- Purpose: the sparking end of an electrode. Pulses of some tens of amperes jump from its face to an equal face, 0.15 to 0.75 mm away.
- Seat, measured from the end face of a brass M4 screw: a blind socket, 2 H7 across and 4 mm deep, its mouth opened to 2.2 mm. The flat of the end face reaches out to 3 mm across.
- The sparking face stands at least 1 mm beyond the screw's end, to keep the spark off the brass.
- It goes in through an M4 nut and a tapped M4 hole, so nothing may exceed 3.2 mm across.
- It must bear a 50 N pull, cold and at 145 °C.
- Opposite faces must be parallel within 0.05 mm. Technicians dress them with emery paper.
- Open air, no lubricant.
- Two per product, 200,000 a year.

Tungsten resists spark erosion well, but it is hard and brittle, so the tip is sliced from rod with an abrasive wheel and ground, never sheared. The head keeps the rod's 2.5 mm, which clears the M4 threads and leaves a shoulder to seat on the screw.

A stem ground to 2.025 h6 is 0.009 to 0.025 mm tight in the socket. Brass outgrows tungsten by about 0.004 mm when hot, so even the loosest pair keeps some grip. The hold is estimated at 90 N in that case, and is still to be tested. At 3 mm long, the stem stops 1 mm short of the socket's floor, so the shoulder sets the height. Its last 0.4 mm tapers at 15° to lead it in.

The head stands out 1.5 mm, enough to dress several times. Its face is ground square, and a 0.15 mm radius takes off the sharp edge, where the field would concentrate.

The part in OpenSCAD (millimetres):

```openscad
// Tip. Stepped tungsten pin with its sparking face at z = 0.

$fn = 96;

SOCKET_D = 2; // reamed H7
TIP_D = 2.5;
TIP_OUT = 1.5;
TIP_EDGE_R = 0.15;
STEM_D = SOCKET_D + 0.025; // ground h6, stays tight when the brass is hot
STEM_L = 3;
STEM_LEAD = 0.4;
STEM_LEAD_ANGLE = 15;

module tip() {
    edge_steps = $fn / 4;
    lead_r = STEM_D / 2 - STEM_LEAD * tan(STEM_LEAD_ANGLE);

    rotate_extrude()
        polygon(concat(
            [[0, 0]],
            [for (i = [0 : edge_steps])
                let (a = -90 + 90 * i / edge_steps)
                [TIP_D / 2 - TIP_EDGE_R + TIP_EDGE_R * cos(a),
                 TIP_EDGE_R + TIP_EDGE_R * sin(a)]],
            [
                [TIP_D / 2, TIP_OUT],
                [STEM_D / 2, TIP_OUT],
                [STEM_D / 2, TIP_OUT + STEM_L - STEM_LEAD],
                [lead_r, TIP_OUT + STEM_L],
                [0, TIP_OUT + STEM_L]
            ]
        ));
}

tip();
```
